A satellite receiver with a plain underside has to be mounted on top of a thin mast on a drone. The seat between them is the part to design.

- Receiver: round, 74 mm across, 45 g, with no screw holes. Its underside is flat to 64 mm diameter and is stuck down with adhesive tape.
- Its 3 mm cable leaves the underside 28 mm from the centre and must hang free.
- Mast: 8 mm across at the top, ending in an M6 stud 8 mm long, of which the first 2 mm are a relief without thread. The stud must not touch the receiver.
- Conditions: sun, rain, crop spray and rotor vibration.
- Quantity: 500 a year.

Tape needs area, and the cable limits it: its near side is 26.5 mm from the centre. A 50 mm disc stays 1.5 mm inside that and still gives about 1,900 mm² of bond.

The disc is 2 mm thick and stands on a 12 mm hub, with a short cone between them that stiffens the disc's root. All of it is round, so it is turned from 6061 bar, and the thread is cut in the same machine.

The whole seat is 9 mm high and tapped M6 right through. The 8 mm stud therefore ends 1 mm below the tape, and about 6 mm of its length is in thread. The hub's end face tightens against the top of the mast, which keeps the seat square. Tightening alone wouldn't stop this short joint from working loose under the rotors' vibration. The receiver also holds the drone's compass, which would then turn and give a false heading. The stud is therefore screwed in with medium-strength threadlocker, of a kind that cures on aluminium, bare or anodised. Any surplus is wiped off the disc before the receiver is taped on.

CAD program (build123d, mm):

```python
"""Receiver seat."""

from build123d import *

SEAT_D = 50
SEAT_T = 2
SEAT_HUB_D = 12
SEAT_H = 9
SEAT_OUTSIDE = [(SEAT_HUB_D, 0), (SEAT_HUB_D, SEAT_H - SEAT_T - 2), (SEAT_HUB_D + 4, SEAT_H - SEAT_T), (SEAT_D, SEAT_H - SEAT_T), (SEAT_D, SEAT_H)]


def outline(points, plane=Plane.XY, inset=0, radius=0):
    with BuildSketch(plane) as sketch:
        turning = sum(a[0] * b[1] - a[1] * b[0] for a, b in zip(points, [*points[1:], points[0]]))
        Polygon(*(points if turning > 0 else points[::-1]), align=None)
        if inset:
            offset(amount=-inset, kind=Kind.INTERSECTION)
        if radius:
            fillet(sketch.vertices(), radius)
    return sketch.sketch


def half_section(outside, inside=None, along="Z"):
    """What is revolved to give a round piece."""
    points = [*outside, *(inside or [(0, outside[0][1]), (0, outside[-1][1])])[::-1]]
    return outline([(d / 2, s) for d, s in points], Plane.XZ) if along == "Z" else outline([(s, d / 2) for d, s in points])


with BuildPart() as part:
    revolve(half_section(SEAT_OUTSIDE, [(6, 0), (6, SEAT_H)]), Axis.Z)  # tapped M6; the mast's stud goes in with threadlocker

result = part.part
```
